- One of 38 blades in a blower wheel turning at 1,420 rpm; 15,200 a year.
- It stands between a disc 3 mm thick and a ring 2 mm thick, whose facing surfaces are 77 mm apart.
- Both have a slot for it, 9.2 × 2 mm with round ends, centred at 150 mm radius and lying 30° from radial, leaning in the direction of rotation.
- The blade may use the space between 134 and 157.5 mm radius.
- It is fixed from the outer sides of disc and ring.
- It must scoop air and throw it forward, faster than the rim moves.
- Air is damp and slightly greasy. Loose burrs or uneven weight would upset the wheel's balance.

To throw air forward, the blade is a single circular arc with its hollow side leading: 12 mm inside radius over 98°, with a chord of 19 mm. One radius, straight along its length, needs only a simple punch and die, and 15,200 a year pay for that.

Each end has a tab 7.5 mm wide and 4 mm long, in the middle of the arc. The curved tab fills 1.8 mm of the 2 mm slot, and comes 1 mm through the disc and 2 mm through the ring for welding. Both ends are alike, so the blade can't be fitted wrong end up.

Steel of 1.2 mm gives a 16 g blade, pulled outward by 0.0162 × 0.15 × 148.7² = 54 N. Even as a flat strip bent across its face it would see only about 100 MPa, and the curve makes it much stiffer. DC01 strip is notched, cropped, curved and then tumbled to remove burrs. Bare, it would rust in the damp air, so the wheel is painted after welding and before it is balanced.

The model, in CadQuery:

```python
"""Blade. The chord runs along +x from the inner edge; the hollow face looks to +y."""

from math import cos, radians, sin, sqrt
import cadquery as cq

PLATE = 4
INLET_Y = -42
COLLAR_L = 66
DISC_Y = 102
BLADE_T = 1.2
OVERLAP = 3  # the blower's fixed inlet collar reaches into the wheel, and ends this far past the ring
BLADE_L = DISC_Y - (INLET_Y + PLATE + COLLAR_L) + OVERLAP
BLADE_R, BLADE_ARC = 12, 98
BLADE_CENTRE = cq.Vector(
    (BLADE_R + BLADE_T / 2) * sin(radians(BLADE_ARC / 2)),
    (BLADE_R + BLADE_T / 2) * cos(radians(BLADE_ARC / 2)),
    0,
)
TAB_W, TAB_L = 7.5, 4  # a tab at each end of a blade passes through a slot, and is welded from outside
SLOT_AT = BLADE_CENTRE - cq.Vector(0, (BLADE_R + BLADE_T + sqrt(BLADE_R ** 2 - (TAB_W / 2) ** 2)) / 2, 0)


def blade_section(z=0):
    """The blade's arc, drawn at height z."""
    outer = BLADE_R + BLADE_T
    dx, dy = sin(radians(BLADE_ARC / 2)), cos(radians(BLADE_ARC / 2))
    return (
        cq.Workplane("XY", origin=(BLADE_CENTRE.x, BLADE_CENTRE.y, z))
        .moveTo(-BLADE_R * dx, -BLADE_R * dy)
        .threePointArc((0, -BLADE_R), (BLADE_R * dx, -BLADE_R * dy))
        .lineTo(outer * dx, -outer * dy)
        .threePointArc((0, -outer), (-outer * dx, -outer * dy))
        .close()
    )


tabs = (
    blade_section(-TAB_L)
    .extrude(BLADE_L + 2 * TAB_L)
    .intersect(
        cq.Workplane("XY", origin=(SLOT_AT.x, SLOT_AT.y, -TAB_L))
        .rect(TAB_W, BLADE_R)
        .extrude(BLADE_L + 2 * TAB_L)
    )
)

blade = blade_section().extrude(BLADE_L).union(tabs)

result = blade
```
